To keep a swing arm on its fixed axle, something must close the axle's end and act as the running face for the arm's outer bush. The axle's end is 25 mm across with a central M8 thread; the bush flange around it bears from 27.4 to 35 mm across, is lined with PTFE, and lies 0.2 mm below the axle's end face. The arm swings through 11 degrees and can push outward with 570 N when the wheel slides. Rain and grit reach the joint, and the rover maker needs 240 a year.

A PTFE-lined flange needs a smooth, rust-free partner, so the washer is turned from 303 stainless and faced on its thrust side. At 36 mm it covers the whole 35 mm flange. Some 370 mm² of lining then carries 570 N at about 1.5 MPa.

It clamps on the axle's end and not on the bush, so the 0.2 mm of play remains however hard the screw is tightened. The thickness is 6 mm because the M8 countersink takes about 4.5 mm, and the screw's head still ends flush. The outer edge has a 1.5 mm chamfer, so no sharp rim stands out beside the wheel.

The part in build123d (millimetres):

```python
"""Axle washer."""

import functools
from build123d import *

CLEAR = {3: 3.4, 4: 4.5, 5: 5.5, 6: 6.6, 8: 9}  # clearance holes, ISO 273
SUNK = 2.24  # countersunk head over thread diameter, ISO 10642
WASHER_D, WASHER_T, WASHER_BEVEL = 36, 6, 1.5
UP = (Align.CENTER, Align.CENTER, Align.MIN)


def revolved(profile):
    """A round body about z from its (radius, z) section."""
    with BuildPart(mode=Mode.PRIVATE) as body:
        with BuildSketch(Plane.XZ):
            Polygon(*profile, align=None)
        revolve(axis=Axis.Z)
    return body.part


@functools.cache
def countersunk(d, through):
    """A clearance hole from z = 0 down, countersunk for ISO 10642."""
    r, head = CLEAR[d] / 2, SUNK * d / 2
    return revolved([(0, 0), (head, 0), (r, r - head), (r, -through), (0, -through)])


with BuildPart() as washer:
    Cylinder(WASHER_D / 2, WASHER_T, align=UP)
    chamfer(washer.edges().group_by(Axis.Z)[-1], WASHER_BEVEL)
    with Locations((0, 0, WASHER_T)):
        add(countersunk(8, WASHER_T), mode=Mode.SUBTRACT)

result = washer.part
```
